- One pin joins lid and housing of a benchtop centrifuge, 3,000 machines a year.
- Measured from the middle, on both sides, it passes four walls with 5.2 mm bores: the housing's knuckle from 16.5 to 19 mm, a lid lug from 39.8 to 44 mm, and the housing's hollow cheek from 44.3 to 46.8 and from 59.5 to 62 mm.
- Between the knuckle's walls it also passes two torsion springs of hard wire, with a bore of 6.2 mm when the lid is shut. They lean on the pin and shift a little at each opening.
- The lid weighs about 270 g and turns through 88 degrees.
- The pin is pushed in from one side with lid and springs in place. It must not wander out, yet must come out for repair. Both outer cheek faces can be reached from behind.
- Cleaning is with 70% ethanol.

Eight bores and two springs must be threaded in one push, so the pin is plain and straight, with a 0.5 mm chamfer at each end. At 5 mm diameter it turns freely in the 5.2 mm bores and leaves the wound springs 1.2 mm of play.

I turn it from bar of the finished diameter, so that only the ends and two grooves are cut. The steel is stainless 420, hardened, because hard spring wire rubs on it at every opening and ethanol reaches it.

A head would stop the pin at one end only. Instead, both ends have a groove 0.8 mm wide and 4 mm in diameter for a standard retaining clip, which slides on from behind and comes off again. The grooves start 62.3 mm from the middle, 0.3 mm outside the cheeks, so the clips do not pinch the housing. Another 2.4 mm of pin beyond each groove backs the clip and makes the length 131 mm.

The part in OpenSCAD (millimetres):

```openscad
// Hinge pin.

$fn = 96;

PIN_D = 5;
PIN_HALF = 65.5;
CLIP_X = 62.3;
CLIP_D = 4;
CLIP_GROOVE = 0.8;

r = PIN_D / 2;
groove = CLIP_X + CLIP_GROOVE;
end = [
    [r, CLIP_X],
    [CLIP_D / 2, CLIP_X],
    [CLIP_D / 2, groove],
    [r, groove],
    [r, PIN_HALF - 0.5],
    [r - 0.5, PIN_HALF],
    [0, PIN_HALF]
];

module turned(profile) {
    rotate_extrude()
        polygon(profile);
}

turned(concat(end, [for (i = [len(end) - 1 : -1 : 0]) [end[i][0], -end[i][1]]]));
```
